On an assembly trolley, a heavy beam that carries one side of a machine module lies beside its two support posts instead of on them. This part ties the beam to one post; two are used, 80 a year.

Take the centre of the post's top as datum.

- Post top: 35 mm across, 40 mm along the beam, 304 stainless.
- Beam: 304 stainless, 90 mm wide and 30 mm high, underside level with the post top. Its near side face is 17 mm from the datum.
- At the front post the beam ends level with the post's front edge. At the rear post it runs on both ways.
- Load: up to 350 N at rest, at the beam's centreline. Allow double when a crane sets the module down.
- The beam's top must stay clear.

The load hangs 45 mm out from the beam's side face, so the joint to the beam has to resist bending as well as weight. A 304 block does it: 35 mm wide like the post, and 30 mm high so that it ends flush with the beam's top.

I make it 68 mm long, 28 mm longer than the post, to lengthen the weld along the beam. The extra length all goes rearward, because at the front post the beam ends at the post's edge. The same block then fits both posts.

At 700 N the moment is 31.5 N m. Over 30 mm of height that is 1,050 N, a pull in the top weld and a push at the bottom. With a 3 mm throat along 68 mm the stress at the top is about 5 MPa. At the bottom the post covers 40 mm of the seam, so a fillet goes there in the corner between the post and the beam's underside: about 9 MPa if it took the whole push. At the post the lever is 62 mm and the weld only 40 mm long, which gives about 10 MPa. The block is sawn from bar, then chamfered on two edges, and needs no holes.

With square edges it couldn't be given that 3 mm throat: they would lie flush with the beam's top and, within 0.5 mm, with the post's outer side, so two seams would have no groove to fill. The upper edge against the beam and the lower outer edge therefore each have a 4 mm chamfer at 45°. The groove is 4 mm deep at the beam and 3.5 mm at the post, where the block stands out by 0.5 mm. The top weld is then ground flush, to keep the beam's top clear.

CAD program (build123d, mm):

```python
"""Adapter lug. x = 0 is the beam's side face, so the datum lies at x = 17; y runs rearward and z up from the datum."""

from build123d import *

STUB_W = 35
STUB_D = 40
ADAPTER_T = 30
LUG_L = 68
WELD_CHAMFER = 4


def block(x, y, z, radius=0, axis=Axis.Z, mode=Mode.ADD):
    """A block between limits, with its edges along the axis rounded."""
    solid = Solid.make_box(x[1] - x[0], y[1] - y[0], z[1] - z[0], Plane((x[0], y[0], z[0])))
    add(solid.fillet(radius, solid.edges().filter_by(axis)) if radius else solid, mode=mode)


with BuildPart() as lug:
    block((0, STUB_W), (-STUB_D / 2, LUG_L - STUB_D / 2), (0, ADAPTER_T))
    long_edges = lug.edges().filter_by(Axis.Y).sort_by_distance((0, 0, ADAPTER_T))
    chamfer([long_edges[0], long_edges[-1]], WELD_CHAMFER)  # weld grooves: at the beam's top and at the post's outer side

result = lug.part
```
